In a 200 A meter socket, each of six contact jaws is joined to its cable lug by a conductor. One shape should serve all six places, so 120,000 are needed a year.

Datum: the jaw's screw axis, on the deck of the insulating block.
- The jaw, 17.8 x 19 mm, stands on the conductor and is held by an M5 screw.
- The lug also stands on it, over a pocket floor 37 below the deck, held by an M6 bolt from below.
- The bolt is 36.5 from the axis at the middle poles, 39 at the right and 40 at the left. There the conductor leaves straight, splayed 21° and splayed 61°.
- The block's side slopes from 9.5 out at the deck to 11 at its foot. The edge between deck and side is rounded at 4.
- On the side away from the straight conductor, a rib 11.5 wide stands on the deck, 9.6 from the axis.
- Walls beside the conductor are 19.6 apart at the pocket floor.
- 200 A continuous for sizing; tinned aluminium lug, damp air.

The conductor must step down 37 between two flat joints and suit three bolt distances. I make it a cranked strip of ETP copper, pierced, bent and parted in a progressive die, then tinned for the joint with the lug.

The section is 19 x 4 = 76 mm², so 200 A gives 2.6 A/mm². Over the 68 or so of strip between the screws that loses about 0.6 W. A width of 19 leaves 0.3 a side between the walls.

The jaw end is rounded about its screw at a radius of 9.5, so the strip can be splayed without a corner sticking out from under the jaw. At any splay it passes the rib by 0.1. The upright leg's inner face is 11 from the axis, just clear of the block's side.

In the foot, a slot 6.6 wide takes bolt centres from 36.5 to 40. That is what lets one die make all six. The foot ends at 47.5, with 4.2 of copper beyond the slot. Both bends have an inner radius of 4, one thickness.

The part in FreeCAD (millimetres):

```python
"""Link."""

import math

import FreeCAD as App
import Part
from FreeCAD import Vector

M5_CLEAR = 5.5
M6_CLEAR = 6.6
JAW_X = 15
JAW_H = 37
BLOCK_X = 99
PLATE_T = 6
LINK_W, LINK_T, LINK_FLAT, LINK_L, LINK_NEAR, LINK_FAR = 19, 4, 7, 47.5, 36.5, 40
DECK = BLOCK_X - JAW_X - JAW_H - LINK_T
LINK_RUN = [LINK_FLAT, (-90, LINK_T), DECK - PLATE_T - 3 * LINK_T, (90, LINK_T), LINK_L - LINK_FLAT - 3 * LINK_T]


def strip(run, t, start, heading=0):
    """The section of a strip whose middle line follows a run."""
    axis = Vector(0, -1, 0)
    at = start
    up = App.Rotation(axis, heading).multVec(Vector(0, 0, 1))
    start_cap = Part.makeLine(at + up * (t / 2), at - up * (t / 2))
    left, right = [], []
    for step in run:
        if isinstance(step, tuple):
            angle, radius = step
            centre = at + up * math.copysign(radius + t / 2, angle)
            half = App.Rotation(axis, angle / 2)
            mid = centre + half.multVec(at - centre)
            end = centre + half.multVec(mid - centre)
            mid_up = half.multVec(up)
            end_up = half.multVec(mid_up)
            for side, s in ((left, t / 2), (right, -t / 2)):
                side.append(Part.Arc(at + up * s, mid + mid_up * s, end + end_up * s).toShape())
            at, up = end, end_up
        else:
            end = at + Vector(up.z, 0, -up.x) * step
            for side, s in ((left, t / 2), (right, -t / 2)):
                side.append(Part.makeLine(at + up * s, end + up * s))
            at = end
    end_cap = Part.makeLine(at - up * (t / 2), at + up * (t / 2))
    return Part.Face(Part.Wire([start_cap] + right + [end_cap] + left[::-1]))


link = strip(LINK_RUN, LINK_T, Vector(0, -LINK_W / 2, LINK_T / 2)).extrude(Vector(0, LINK_W, 0))

# The round end, with its seam turned to the side of the strip
end_disc = Part.makeCylinder(LINK_W / 2, LINK_T)
end_disc.rotate(Vector(0, 0, 0), Vector(0, 0, 1), 90)
link = link.fuse(end_disc).removeSplitter()

hole = Part.makeCylinder(M5_CLEAR / 2, LINK_T + 2, Vector(0, 0, -1))

r = M6_CLEAR / 2
slot = Part.Wire([
    Part.makeLine(Vector(LINK_NEAR, -r, 0), Vector(LINK_FAR, -r, 0)),
    Part.Arc(Vector(LINK_FAR, -r, 0), Vector(LINK_FAR + r, 0, 0), Vector(LINK_FAR, r, 0)).toShape(),
    Part.makeLine(Vector(LINK_FAR, r, 0), Vector(LINK_NEAR, r, 0)),
    Part.Arc(Vector(LINK_NEAR, r, 0), Vector(LINK_NEAR - r, 0, 0), Vector(LINK_NEAR, -r, 0)).toShape(),
])
slot = Part.Face(slot).extrude(Vector(0, 0, -DECK))

result = link.cut(hole).cut(slot)
Part.show(result)
```
